The undriven wheel of an overhead carrier needs a shaft: 100 a year. The wheel overhangs its two bearings and turns at up to 300 rpm, three shifts a day, with up to 2 kN on it.

Count from the middle of the wheel. Its hub is 45 mm wide, bored 25, with a keyway for an 8 × 7 key. Two 6305 bearings, 25 mm bore and 17 wide, lie from 30 to 47 mm and from 103 to 120 mm. A loose spacer fills the gap between their inner rings. The hub and both inner rings must be fixed endwise and turn with the shaft. The wheel comes off for a new tread while the bearings stay in place.

Beyond the second bearing a closed cap leaves a space 54 mm across and 15 mm deep.

The shaft turns under a fixed load, so the bending reverses every turn. At the first bearing's middle it is 2,000 N × 38.5 mm = 77 N m, and on 25 mm diameter that gives 50 MPa. C45 turned from bar stands that without hardening.

A 32 mm collar fills the 7.5 mm between hub and first bearing and serves both as a shoulder. The bearing seats are 0.01 over 25, for a light press. The hub's seat is 0.02 under, so the wheel slides off; a 36 mm keyseat, 4 deep, keeps the hub from creeping round.

Each end has an M8 thread, 18 deep, for an end screw and washer. The shaft stops 0.5 mm inside the hub and 0.5 mm inside the second bearing, so the washers clamp those and not the shaft. A 5 mm washer and an 8 mm head fit into the cap's 15 mm.

CAD program (CadQuery, mm):

```python
"""Idler shaft."""

import cadquery as cq

PITCH = {3: 0.5, 4: 0.7, 5: 0.8, 6: 1, 8: 1.25, 10: 1.5, 12: 1.75, 14: 2, 20: 2.5}  # ISO 261 coarse threads
SLIP = 0.02
TIGHT = 0.02
WHEEL_W = 45
AXLE_D = 25
COLLAR_D = 32
KEY_W = 8
KEY_H = 7
KEY_SEAT = 4
UPRIGHT_X = 65
UPRIGHT_T = 60
UPRIGHT_OUT = UPRIGHT_X + UPRIGHT_T
SEAT_LIP = 5
SPIGOT = 5
HOUSING_X = 25
SEAT_X = HOUSING_X + SEAT_LIP
WHEEL_KEY_L, GEAR_KEY_L, GEAR_KEY_X = 36, 70, 205
DRIVE_KEYS = [(0, WHEEL_KEY_L), (GEAR_KEY_X, GEAR_KEY_L)]


def tap(part, face, d, depth):
    """A blind thread, with its core hole three pitches deeper."""
    core = round(d - PITCH[d], 1)
    return part.faces(face).workplane().cboreHole(core, d, depth, depth + 3 * PITCH[d])


def wheel_shaft(end, keys):
    """From just inside the hub's outer face out to end; the wheel's middle lies at z = 0."""
    seat, start = SEAT_X, 0.5 - WHEEL_W / 2
    seat_end = min(end, UPRIGHT_OUT - SPIGOT)
    p = (
        cq.Workplane("XY", origin=(0, 0, start))
        .circle((AXLE_D - SLIP) / 2)
        .extrude(end - start)
    )
    collar = (
        cq.Workplane("XY", origin=(0, 0, WHEEL_W / 2))
        .circle(COLLAR_D / 2)
        .extrude(seat - WHEEL_W / 2)
    )
    bearing_seat = (
        cq.Workplane("XY", origin=(0, 0, seat))
        .circle((AXLE_D + 0.01) / 2)  # k5
        .extrude(seat_end - seat)
    )
    p = p.union(collar).union(bearing_seat)
    p = p.faces("<Z or >Z").edges().chamfer(1)
    for face in ("<Z", ">Z"):
        p = tap(p, face, 8, 18)
    for z, length in keys:
        keyway = (
            cq.Workplane("YZ")
            .workplane(offset=AXLE_D / 2 - KEY_SEAT)
            .center(0, z)
            .slot2D(length, KEY_W - TIGHT, 90)
            .extrude(KEY_H)
        )
        p = p.cut(keyway)
    return p


def make_idler_shaft():
    return wheel_shaft(UPRIGHT_OUT - SPIGOT - 0.5, DRIVE_KEYS[:1])


result = make_idler_shaft()
```
